We need the panel that closes the back of a bench machine's sheet-steel case and carries the cooling fan and mains inlet. x runs from the case's middle, positive to the right as seen from the front; z is up from the bench.

- The case's back is 468 wide, from z 50 to 350. M3 nuts sit at x ±224.5, z 90, 200 and 310, and at x ±100, z 62.5 and 340.5.
- The fan blows outward: 80 mm square, 74 g, centred at x 22, z 230, with M4 screws on a 71.5 square. Its air leaves through a ring from 35 to 76.4 across.
- The C14 inlet is at x 140, z 235. It needs an opening of 27.5 × 32, with M3 screws 40 apart, side by side.
- An earth stud will be welded inside at x 140, z 180.

A 12 mm test finger must not reach the fan. The machine stands in a dry workshop. Build rate: 400 a year.

Everything this panel does is a hole in a flat sheet, so I laser-cut it from 1.5 mm DC01 and powder coat it. There are no folds: the case's rim stiffens it through ten screws. At 465 × 297 it stays 1.5 mm inside the case's outline all round, so no edge stands proud.

The fan's grille is cut into the sheet, which saves a separate guard. Four rings of slots, each 4.5 mm wide, stop the test finger. Each ring is split into quarters by bars about 4.5 mm wide, which hold the grille together. The three outer rings lie over the blades and open about 2,160 mm², or 60% of the fan's ring.

Screw holes are 3.4 for M3 and 4.5 for M4. The inlet's opening has 2 mm corners. The area round the earth stud stays free of holes.

The part in CadQuery (millimetres):

```python
"""Rear panel, as seen from the front: x from the case's middle, y up from the bench (the brief's z). Its outer face is z = 0, its inner face z = 1.5."""

import math
import cadquery as cq


def polar(radius, angle, centre=(0, 0)):
    return centre[0] + radius * math.cos(math.radians(angle)), centre[1] + radius * math.sin(math.radians(angle))


SIDES = (-1, 1)  # left, right, as seen from the front
CLEAR = {3: 3.4, 4: 4.5, 5: 5.5, 6: 6.6}  # ISO 273
SHEET = 1.5
CASE_W = 468
CASE_Z = (50, 350)
REAR_R = 2
REAR_SCREW_AT = [(side * x, z) for side in SIDES for x, z in ((224.5, 90), (224.5, 200), (224.5, 310), (100, 340.5), (100, 62.5))]
FAN_AT = (22, 230)
FAN_PITCH = 71.5
GRILLE_R = (15, 22, 29, 36)
GRILLE_W = 4.5
INLET_AT = (140, 235)
INLET_CUT = (27.5, 32)
INLET_PITCH = 40


def span(size, middle=0):
    return middle - size / 2, middle + size / 2


def mid(ends):
    return (ends[0] + ends[1]) / 2


def size(ends):
    return abs(ends[1] - ends[0])


def corners(width, height, centre=(0, 0)):
    return [(x, y) for x in span(width, centre[0]) for y in span(height, centre[1])]


def rounded_plate(width, height, centre):
    return (
        cq.Workplane("XY")
        .box(width, height, SHEET, centered=(True, True, False))
        .edges("|Z")
        .fillet(REAR_R)
        .translate((*centre, 0))
    )


def arc_slot(radius, start, end, centre):
    inner, outer = span(GRILLE_W, radius)
    middle = mid((start, end))
    return (
        cq.Workplane("XY")
        .moveTo(*polar(outer, start, centre))
        .threePointArc(polar(outer, middle, centre), polar(outer, end, centre))
        .threePointArc(polar(GRILLE_W / 2, end + 90, polar(radius, end, centre)), polar(inner, end, centre))
        .threePointArc(polar(inner, middle, centre), polar(inner, start, centre))
        .threePointArc(polar(GRILLE_W / 2, start - 90, polar(radius, start, centre)), polar(outer, start, centre))
        .close()
        .extrude(SHEET)
    )


panel = rounded_plate(CASE_W - 2 * SHEET, size(CASE_Z) - 2 * SHEET, (0, mid(CASE_Z)))

screw_holes = (
    cq.Workplane("XY")
    .pushPoints(REAR_SCREW_AT + [(x, INLET_AT[1]) for x in span(INLET_PITCH, INLET_AT[0])])
    .circle(CLEAR[3] / 2)
    .extrude(SHEET)
)
fan_holes = (
    cq.Workplane("XY")
    .pushPoints(corners(FAN_PITCH, FAN_PITCH, FAN_AT))
    .circle(CLEAR[4] / 2)
    .extrude(SHEET)
)
panel = panel.cut(screw_holes).cut(fan_holes)

for radius in GRILLE_R:
    web = math.degrees(GRILLE_W / radius)
    for quarter in range(0, 360, 90):
        panel = panel.cut(arc_slot(radius, quarter + web, quarter + 90 - web, FAN_AT))

panel = panel.cut(rounded_plate(*INLET_CUT, INLET_AT))

result = panel
```
